A telescopic cover of four nested boxes keeps chips off a machine table's guides. This is the smallest box, at the fixed far end; 300 a year.

Datum: the top of the rails and the centreline between them.

- Rails and sliders are 143 mm either side. Each slider has two M4 threads, 28 mm apart, 25 mm up, at the box's inner end.
- A fixed plate closes the far end: M6 screws 143 mm either side, 23 mm up.
- The next box is 365 mm wide inside, its roof's underside 38 mm up, and 162 mm long. A strip at its mouth, 10 mm wide and 2 thick, hangs under that roof. This box stands still, and must catch the strip and hold the next box back, after at least 125 mm of stroke.
- The rails and the ribs below them end at this box's inner end or short of it. The box stands on two guide bars that carry the rails on, level with their tops: 30 mm wide, 137 mm either side, at least 24 mm deep.
- A machine has two covers. In the rear one, the table's drive motor reaches in under this box. It is 80 mm square, its top 22.5 mm up.

The closed pack has 199 mm. Hot chips and coolant fall on it.

Chips and coolant call for stainless, and 300 a year for laser and press brake: 1.5 mm 304 sheet, folded into a roof with two skirts.

The box is 359.5 mm wide, 2.75 mm inside the next one on each side. Its skirts hang 20 mm below the tops of the guide bars and 26.25 mm outside them, so chips that slide off the roof fall past the faces that the sliders stand on. The roof is 33.25 mm up.

The roof's underside is 31.75 mm up, which leaves 31.75 - 22.5 = 9.25 mm over the motor under the rear cover. The motor's plugs must point down or sideways.

To catch the strip, the roof's inner edge folds back over itself in a hem 220 mm wide. The hem rises 4.5 mm and clears the next roof by 0.25 mm. Its upper leg, from 36.25 to 37.75 mm up, meets the full edge of the strip after 130 mm.

Two tabs at each end, 45 mm wide, fold down over the guide bars. The inner pair holds the sliders, the outer pair the end plate. The whole is 156 mm long.

The part in CadQuery (millimetres):

```python
"""End cover. x runs toward the fixed plate, from 39 to 195; y = 0 is the centreline; z = 0 is the skirts' lower edge, 20 below the top of the rails."""

import cadquery as cq

CLEARANCE = {3: 3.4, 4: 4.5, 5: 5.5, 6: 6.6, 8: 9, 12: 13.5}
SHEET_T, COVER_BEND_R, COVER_W, COVER_H, COVER_STEP = 1.5, 5, 385, 72, 4.25
COVER_SPANS = ((2, 182), (13, 185), (26, 188), (39, 195))
HOOK_W, HOOK_R, HOOK_L, HOOK_PLAY = 220, 1.5, 6, 0.25  # a box's hem and the next larger one's strip catch each other; the four draw out 420 in all
TAB_FOOT, TAB_HOLE_Z = 35, 43
EDGE_ROOT, EDGE_RELIEF = 2 * SHEET_T, 1
SLIDER_L = 45
SLIDER_HOLES = 28
SLIDER_HOLE_Z = 45
RAIL_Y = 143  # half the distance between the rails
SIDES = (-1, 1)

SLIDER_SPOTS = [(s * RAIL_Y + t * SLIDER_HOLES / 2, SLIDER_HOLE_Z) for s in SIDES for t in SIDES]
TAB_SPOTS = [(s * RAIL_Y, TAB_HOLE_Z) for s in SIDES]
LAST_BOX = len(COVER_SPANS) - 1


def cover_size(k):
    """Outer width and height of the k-th box, from the largest."""
    return COVER_W - 2 * k * COVER_STEP, COVER_H - k * (2 * SHEET_T + 2 * HOOK_R + HOOK_PLAY)


def cover_body_span(k):
    (x0, x1), edge = COVER_SPANS[k], EDGE_ROOT + EDGE_RELIEF
    return x0 + (edge if k else 0), x1 - (edge if k == LAST_BOX else 0)


def bent_block(start, end, width, height, r):
    """A block on z = 0 with its two upper long edges rounded."""
    return (
        cq.Workplane("XY", origin=(start, 0, 0))
        .box(end - start, width, height, centered=(False, True, False))
        .edges("|X and >Z")
        .fillet(r)
    )


def hook(x, height):
    """A hem that leaves the roof at x toward the box's inner end, and folds back over it."""
    r = HOOK_R + SHEET_T
    return (
        cq.Workplane("XZ")
        .moveTo(x + HOOK_L, height)
        .lineTo(x, height)
        .threePointArc((x - HOOK_R, height + HOOK_R), (x, height + 2 * HOOK_R))
        .lineTo(x + HOOK_L, height + 2 * HOOK_R)
        .lineTo(x + HOOK_L, height + HOOK_R + r)
        .lineTo(x, height + HOOK_R + r)
        .threePointArc((x - r, height + HOOK_R), (x, height - SHEET_T))
        .lineTo(x + HOOK_L, height - SHEET_T)
        .close()
        .extrude(HOOK_W / 2, both=True)
    )


def tabs(x, height, out, spots, m):
    """Two tabs in line with the rails, folded down so that their outer faces stand at x."""
    bend_z = height - EDGE_ROOT
    screws = (
        cq.Workplane("YZ", origin=(x, 0, 0))
        .pushPoints(spots)
        .circle(CLEARANCE[m] / 2)
        .extrude(-out * SHEET_T)
    )
    return (
        cq.Workplane("XZ", origin=(0, RAIL_Y, 0))
        .moveTo(x, TAB_FOOT)
        .lineTo(x, bend_z)
        .tangentArcPoint((x - out * EDGE_ROOT, height), relative=False)
        .lineTo(x - out * 2 * EDGE_ROOT, height)
        .lineTo(x - out * 2 * EDGE_ROOT, height - SHEET_T)
        .lineTo(x - out * EDGE_ROOT, height - SHEET_T)
        .tangentArcPoint((x - out * SHEET_T, bend_z), relative=False)
        .lineTo(x - out * SHEET_T, TAB_FOOT)
        .close()
        .extrude(SLIDER_L / 2, both=True)
        .mirror("XZ", union=True)
        .cut(screws)
    )


k = LAST_BOX

(width, height), (x0, x1), (start, end), r = cover_size(k), COVER_SPANS[k], cover_body_span(k), COVER_BEND_R
result = (
    bent_block(start, end, width, height, r + SHEET_T)
    .cut(bent_block(start, end, width - 2 * SHEET_T, height - SHEET_T, r))
    .union(hook(x0 + EDGE_ROOT, height))
    .union(tabs(x0, height, -1, SLIDER_SPOTS, 4))
    .union(tabs(x1, height, 1, TAB_SPOTS, 6))  # for the end plate
)
```
